This is the top front panel of a white cleanroom cabinet. It has room for 457 mm of width and 279 mm of height above the next panel, and its face is to lie 12 mm in front of the frame. Places are from the middle line and that panel's upper edge.

- M6 button-head screws, on washers 12 mm across and 1.6 mm thick, into the frame at x ±205.5, y 25 and 252. Their heads are to be hidden under caps for 14 mm holes.
- Two controllers, centred at x −34, y 43 and 165. Each has a face plate 310 × 68 mm, whose front lies 5.5 mm behind the panel's face. Its display and its screws at ±144.5 mm must stay open to the front.
- Three 22 mm push buttons at x 173, y 33, 99 and 165. Their nuts are 28 mm across and 5 mm thick, and the contact blocks begin 14 mm behind the face.

It is wiped with water and alcohol, at room temperature. Build rate: 150 a year.

The panel fills the 12 mm in front of the frame with one sheet of white polypropylene, which stands wiping and needs no paint. At 150 a year it is routed: first the pockets in its back, then the front.

Each controller gets a 302 × 49 mm opening, wide enough for the screws at ±144.5 mm. Behind it a 314 × 72 mm pocket, 7 mm deep, takes the face plate with 2 mm to spare all round and 0.5 mm in front.

The buttons can't clamp 12 mm: 14 mm less a 5 mm nut leaves 9. So 40 mm pockets thin the sheet to 4 mm there, with room round the nuts.

The screw holes are 8 mm, which lets the panel move 1 mm each way. Over 411 mm and 20 K polypropylene grows about 1 mm. Counterbores 14 mm wide and 8 mm deep hide the heads. Front edges have 1 mm chamfers, the controller openings 3 mm.

CAD program (build123d, mm):

```python
"""Control panel."""

from build123d import *

WIDTH = 457
SEAMS = (100, 496, 1034, 1588, 1867)  # edges of the four front panels, from the floor
SEAM_GAP = 1
PANEL_T = 12
SKIN_T = 8
PANEL_SCREW_Z = ((144, 445), (547, 983), (1085, 1537), (1613, 1840))
CAP_HOLE = 14
CAP_HOLE_DEPTH = 8
PANEL_HOLE = 8
OPENING_CHAMFER, EDGE_CHAMFER = 3, 1
TUBE = 30
INNER_X = WIDTH / 2 - SKIN_T
POST_X = INNER_X - TUBE / 2
FACE_PLATE_T = 4
BUTTON_HOLE = 22.3
CONTROLLER_X, CONTROLLER_Z = -34, (1753, 1631)
CONTROLLER_OPENING = (302, 49)
MAIN_BUTTON_X, MAIN_BUTTON_Z = 173, (1753, 1687, 1621)  # emergency stop, off, on
FACE_SIZE, FACE_Y = (310, 68, 3), 5.5
FACE_POCKET, BUTTON_POCKET = PANEL_T - FACE_Y + 0.5, 40  # a depth and a diameter in the panel's back
UP = (0, 0, 1)
DOWN = (0, 0, -1)
LOW = (Align.CENTER, Align.CENTER, Align.MIN)


def at_z(points, z):
    return [(x, y, z) for x, y in points]


def boss(points, way, d, length, mode=Mode.ADD):
    with Locations(*[Plane(p, z_dir=way).location for p in points]):
        Cylinder(d / 2, length, align=LOW, mode=mode)


def drill(points, way, d, depth):
    boss(points, way, d, depth, Mode.SUBTRACT)


def block(x, y, z, mode=Mode.ADD):
    """A box between the limits x, y and z."""
    with Locations(tuple(sum(span) / 2 for span in (x, y, z))):
        Box(*[abs(b - a) for a, b in (x, y, z)], mode=mode)


def windows(rows, radius, z=0):
    """Rounded rectangles (x, y, width, height)."""
    with BuildSketch(Plane.XY.offset(z)) as sketch:
        for size in sorted({row[2:] for row in rows}):
            with Locations(*[row[:2] for row in rows if row[2:] == size]):
                RectangleRounded(*size, radius)
    return sketch.sketch


def front_panel_blank(n):
    """Front panel n from the floor, with its four sunk screw holes."""
    height = SEAMS[n + 1] - SEAMS[n]
    screws = [(x, z - SEAMS[n]) for x in (-POST_X, POST_X) for z in PANEL_SCREW_Z[n]]
    with BuildPart() as panel:
        block((-WIDTH / 2, WIDTH / 2), (SEAM_GAP if n else 0, height), (0, PANEL_T))
        chamfer(panel.edges().group_by(Axis.Z)[-1], EDGE_CHAMFER)
        drill(screws, UP, PANEL_HOLE, PANEL_T)
        drill(at_z(screws, PANEL_T), DOWN, CAP_HOLE, CAP_HOLE_DEPTH)
    return panel.part


def opening_edges(panel):
    """Front edges of a panel's openings, without those of its screw holes."""
    front = panel.faces().sort_by(Axis.Z)[-1]
    return [e for wire in front.inner_wires() if wire.length > 4 * CAP_HOLE for e in wire.edges()]


controllers = [(CONTROLLER_X, z - SEAMS[3]) for z in CONTROLLER_Z]
buttons = [(MAIN_BUTTON_X, z - SEAMS[3]) for z in MAIN_BUTTON_Z]
with BuildPart() as panel:
    add(front_panel_blank(3))
    extrude(windows([(*c, *CONTROLLER_OPENING) for c in controllers], 7), PANEL_T, mode=Mode.SUBTRACT)
    chamfer(opening_edges(panel), OPENING_CHAMFER)
    # pockets behind for the controllers' faces and the buttons' nuts
    extrude(windows([(*c, FACE_SIZE[0] + 4, FACE_SIZE[1] + 4) for c in controllers], 4), FACE_POCKET, mode=Mode.SUBTRACT)
    drill(buttons, UP, BUTTON_POCKET, PANEL_T - FACE_PLATE_T)
    drill(buttons, UP, BUTTON_HOLE, PANEL_T)

result = panel.part
```
